This arm carries the blade's turntable under a grader model, 20,000 a year. In mm, measured back from the hitch pin and up from the floor:

- Hitch: upright 1.5 pin between lugs at z 11.8 and 13.6. The arm tilts 2° up and 8° down, rolls 2° and swings 5°. The lower lug's tail, 2.5 back, ends the drop; a finger may then still push the blade, 25.7 back, with 3 N.
- Turntable: top at z 12.1, centre 23.3 back, 1.4 thick, on a rivet with a 1.2 shank. Its slot, radius 6.0 and 2.0 wide, runs 48° each side of ahead, to the centres of its round ends, and must stop it at 40°.
- Lift rods: 1.0 wire legs lie fore and aft at y ±7.7, z 14.5, free for you from 24.2 to 26.3 back. They tip as the arm moves, and give fore and aft as it swings.
- Saddle: underside at z 14.9, 26.1 to 29.1 back, ends the rise.

The drop stop settles the material. At the tail, 3 N on the blade gives 3 × 23.2 = 70 N·mm in a bar of 3.0 × 1.2 mm, or about 97 MPa. ABS stands about half of that, so this is a zinc die casting, painted.

The hitch eye is crowned, 1.4 mm high in a gap of 1.8, with a 1.8 mm hole on the 1.5 mm pin, so it tilts and rolls like a ball joint.

A plate 18.6 mm across and 1.0 mm thick covers the turntable, and a cross beam stiffens it to 1.6 mm at the rivet. Below it a curved lug 1.6 mm wide runs in the slot. A hump behind meets the saddle at 2°.

Two lugs 1.5 mm thick take the rods in 1.3 mm holes, wide enough for the legs to tip. One slide from behind cores both; the rivet hole is drilled.

The part in FreeCAD (millimetres):

```python
"""Drawbar. x runs forward, with the hitch pin at HITCH_X; z runs up from the floor."""

import FreeCAD as App
import Part
from FreeCAD import Vector
from math import cos, radians, sin, tan

BLADE_RISE = 2
DRAFT = 1
PLAY = 0.05
WHEEL_PIN = (2.1, (1.5, 3.35), (1.1, 1.8))
WHEEL_BORE = WHEEL_PIN[1][0] + PLAY
HITCH_X = 65.7
HITCH_GAP = (11.8, 13.6)
HITCH_Z = sum(HITCH_GAP) / 2
CIRCLE_X, PLATE_R, PLATE_Z = 42.4, 9.3, (12.1, 13.1)
RING_H = 1.4
CROSS_BEAM = 0.6
DRAG_SHANK = 1.2
STOP_R = 6.0
STOP_W = 1.6
STOP_ARC = 10
LIFT_Y = 7.7
SADDLE_UNDER = 14.9
LUG_X = (39.7, 41.2)
LUG_Z = 14.5
LUG_HOLE = 1.3


def polygon(points):
    points = [Vector(*p) for p in points]
    return Part.Face(Part.makePolygon(points + points[:1]))


def trapezoid(x0, y0, x1, y1, start, end, r=0):
    """An upright block from half-width y0 at x0 to half-width y1 at x1, its corners rounded by r."""
    block = polygon(
        [(x0, -y0, start), (x1, -y1, start), (x1, y1, start), (x0, y0, start)]
    ).extrude(Vector(0, 0, end - start))
    if not r:
        return block
    return block.makeFillet(r, [e for e in block.Edges if e.BoundBox.ZLength > 0.01])


def upright(x, y, z0, z1, d):
    return Part.makeCylinder(d / 2, z1 - z0, Vector(x, y, z0))


def polar(r, angle):
    return Vector(r * cos(radians(angle)), r * sin(radians(angle)), 0)


def top_edges(shape):
    top = shape.BoundBox.ZMax
    return [e for e in shape.Edges if e.BoundBox.ZMin > top - 0.001]


z0, z1 = PLATE_Z
hump = SADDLE_UNDER - (HITCH_X - 38.3) * tan(radians(BLADE_RISE))

crown = polygon(
    [(0, 0, -0.7), (0.9, 0, -0.7), (1.55, 0, -0.5), (1.55, 0, 0.4), (0.9, 0, 0.7), (0, 0, 0.7)]
).revolve(Vector(0, 0, 0), Vector(0, 0, 1), 360)
crown.translate(Vector(HITCH_X, 0, HITCH_Z))

drawbar = upright(CIRCLE_X, 0, z0, z1, 2 * PLATE_R)
drawbar = drawbar.fuse(trapezoid(CIRCLE_X + 5.5, 7.0, 52.9, 3.0, z0, z1)).removeSplitter()
drawbar = drawbar.makeFillet(0.3, top_edges(drawbar))

tongue = trapezoid(52, 1.5, HITCH_X + 1.65, 1.5, z0, z1 + 0.2)
tongue = tongue.makeFillet(
    1.45,
    [e for e in tongue.Edges if e.BoundBox.ZLength > 0.01 and e.BoundBox.XMin > HITCH_X],
)
tongue = tongue.makeFillet(0.3, top_edges(tongue))
drawbar = drawbar.fuse(tongue).fuse(crown)  # crowned eye

# A-frame ahead of the rivet
frame = trapezoid(43.6, 5.8, 52.7, 2.9, z1, z1 + 1.2, 0.5)
frame = frame.makeFillet(0.2, top_edges(frame))
drawbar = drawbar.fuse(frame).cut(trapezoid(44.6, 4.5, 51.7, 2.2, z1 + 0.1, z1 + 2, 0.4))

drawbar = drawbar.fuse(trapezoid(LUG_X[0], 6.4, 44.0, 6.4, z1, z1 + CROSS_BEAM, 0.2))  # cross beam
drawbar = drawbar.cut(trapezoid(37.0, 1.6, 39.5, 4.6, z0, z1, 0.7))

# stops the lift against the saddle
saddle_stop = polygon(
    [(36, -1, z0), (36, -1, z1), (38.3, -1, hump), (39.8, -1, hump), (41, -1, z1), (41, -1, z0)]
).extrude(Vector(0, 2, 0))
keel = polygon(
    [(51.2, -0.6, z0), (51.4, -0.6, z0 - 0.9), (54, -0.6, z0 - 0.9), (62, -0.6, z0)]
).extrude(Vector(0, 1.2, 0))
keel = keel.makeFillet(
    0.3,
    [e for e in keel.Edges if e.BoundBox.XMax < 51.5 and e.BoundBox.ZMax < z0 - 0.8],
)
drawbar = drawbar.fuse(saddle_stop).fuse(keel)

lug_top = LUG_Z + 2
narrowing = (lug_top - z0) * tan(radians(DRAFT))
for y in (-LIFT_Y, LIFT_Y):
    lug = polygon(
        [
            (LUG_X[0], y - 1.6, z0),
            (LUG_X[0], y - 1.53, LUG_Z + 1.6),
            (LUG_X[0], y + 1.53, LUG_Z + 1.6),
            (LUG_X[0], y + 1.6, z0),
        ]
    ).extrude(Vector(LUG_X[1] - LUG_X[0], 0, 0))
    lug = lug.makeFillet(1.48, [e for e in top_edges(lug) if e.BoundBox.XLength > 0.01])
    drafted = polygon(
        [
            (LUG_X[0], y - 2, z0),
            (LUG_X[1], y - 2, z0),
            (LUG_X[1] - narrowing, y - 2, lug_top),
            (LUG_X[0] + narrowing, y - 2, lug_top),
        ]
    ).extrude(Vector(0, 4, 0))
    hole = Part.makeCylinder(
        LUG_HOLE / 2, LUG_X[1] - LUG_X[0], Vector(LUG_X[0], y, LUG_Z), Vector(1, 0, 0)
    )
    drawbar = drawbar.fuse(lug.common(drafted).cut(hole))

inner, outer = STOP_R - STOP_W / 2, STOP_R + STOP_W / 2
left_end = polar(STOP_R, STOP_ARC) + polar(STOP_W / 2, STOP_ARC + 90)
right_end = polar(STOP_R, -STOP_ARC) + polar(STOP_W / 2, -STOP_ARC - 90)
outline = Part.Wire(
    [
        Part.Arc(polar(inner, -STOP_ARC), polar(inner, 0), polar(inner, STOP_ARC)).toShape(),
        Part.Arc(polar(inner, STOP_ARC), left_end, polar(outer, STOP_ARC)).toShape(),
        Part.Arc(polar(outer, STOP_ARC), polar(outer, 0), polar(outer, -STOP_ARC)).toShape(),
        Part.Arc(polar(outer, -STOP_ARC), right_end, polar(inner, -STOP_ARC)).toShape(),
    ]
)
circle_stop = Part.Face(outline).extrude(Vector(0, 0, 0.2 - RING_H))
circle_stop.translate(Vector(CIRCLE_X, 0, z0))
drawbar = drawbar.fuse(circle_stop)

drawbar = drawbar.cut(upright(CIRCLE_X, 0, z0, z1 + CROSS_BEAM, DRAG_SHANK))
drawbar = drawbar.cut(trapezoid(CIRCLE_X, 1.7, 45, 1.7, z1 + CROSS_BEAM, z1 + 2))  # room for the rolling tool
drawbar = drawbar.cut(upright(HITCH_X, 0, *HITCH_GAP, WHEEL_BORE + 0.25))  # loose on its pin, to tilt and roll

result = drawbar.removeSplitter()
Part.show(result)
```
